At the elbow of a light robot arm, a servo must be fixed to the end of the upper arm. Measure from the elbow axis, in mm; "behind" means toward the shoulder.

1. Servo: 48 wide along the axis, 30 high, reaching 50 behind the axis. On both sides it has M3 threads 21 and 43 behind, 9.5 above and below.
2. Its horns, 24 in diameter, turn on both sides and stand out by 5. The forearm's fork swings on them with its inner faces 58 apart.
3. The upper arm ends in a flat flange of 26 diameter, 58 behind the axis and square to the arm. It has four M3 threads on a 20 circle, at 45°.
4. Peak torque is 6.8 N m.

We build 50 arms a year.

The load has to pass from both sides of the servo to a flange behind it, so I bend a channel round the servo's back. It is 2 mm 5052, laser-cut and anodised.

The web's outer face lies on the flange, 58 mm behind the axis. That leaves 6 mm between web and servo, where the flange screws' heads sit. The legs are 48 mm apart inside and 30 mm high like the servo. They stop 14 mm from the axis, 2 mm clear of the horns, and leave 3 mm to the swinging fork. The heads of the servo's screws sit in that gap, so they must be button heads: these are 1.65 mm high and clear the fork by 1.35, where a cap head's 3 mm would rub.

The web is the weak place, since each leg twists it with half the torque: 3 × 3,400 / (30 × 2²) = 85 MPa in shear. The sheet yields in shear at about 110, so it holds at peak. It will give by 1 to 2° there, which a light arm can accept. A 9 mm hole pierces the web's middle and each leg.

The part in CadQuery (millimetres):

```python
"""Elbow holder."""

import cadquery as cq

CLEAR = {2: 2.4, 2.5: 2.9, 3: 3.4, 4: 4.5, 5: 5.5, 6: 6.6, 8: 9.0}
THIN = 2
BIG = dict(nose=15, half=24, horn=24, screw=3, holes=[(x, z) for x in (-21, -43) for z in (-9.5, 9.5)])
ELBOW_WEB = 56
TUBE_D, TUBE_WALL = 12, 1.5
FLANGE_CIRCLE = 20


def channel(web, tips, half, width):
    """A 2 mm channel: its web's inside at x = web, its legs' insides at y = +-half, out to x = tips."""
    length = tips - web
    outside = (
        cq.Workplane("XY", origin=(web - THIN, 0, 0))
        .box(length + THIN, 2 * (half + THIN), width, centered=(False, True, True))
        .edges("|Z and <X")
        .fillet(2 * THIN)
    )
    inside = (
        cq.Workplane("XY", origin=(web, 0, 0))
        .box(length, 2 * half, width, centered=(False, True, True))
        .edges("|Z and <X")
        .fillet(THIN)
    )
    return outside.cut(inside)


def holder_leg(servo, boss):
    """The holes in a leg that holds a servo's case."""
    middle = (servo["holes"][0][0] + servo["holes"][-1][0]) / 2
    return (
        cq.Workplane("XZ")
        .pushPoints(servo["holes"])
        .circle(CLEAR[servo["screw"]] / 2)
        .pushPoints([(middle, 0)])
        .circle(boss / 2)
        .extrude(2 * servo["half"], both=True)
    )


def flange_web(depth):
    return (
        cq.Workplane("YZ")
        .circle(TUBE_D / 2 - TUBE_WALL)
        .polarArray(FLANGE_CIRCLE / 2, 45, 360, 4)
        .circle(CLEAR[3] / 2)
        .extrude(-depth)
    )


def holder(servo, web, tips, width, boss):
    return (
        channel(-web, tips, servo["half"], width)
        .cut(holder_leg(servo, boss))
        .cut(flange_web(web + THIN))
    )


result = holder(BIG, ELBOW_WEB, -BIG["horn"] / 2 - 2, 2 * BIG["nose"], 9)
```
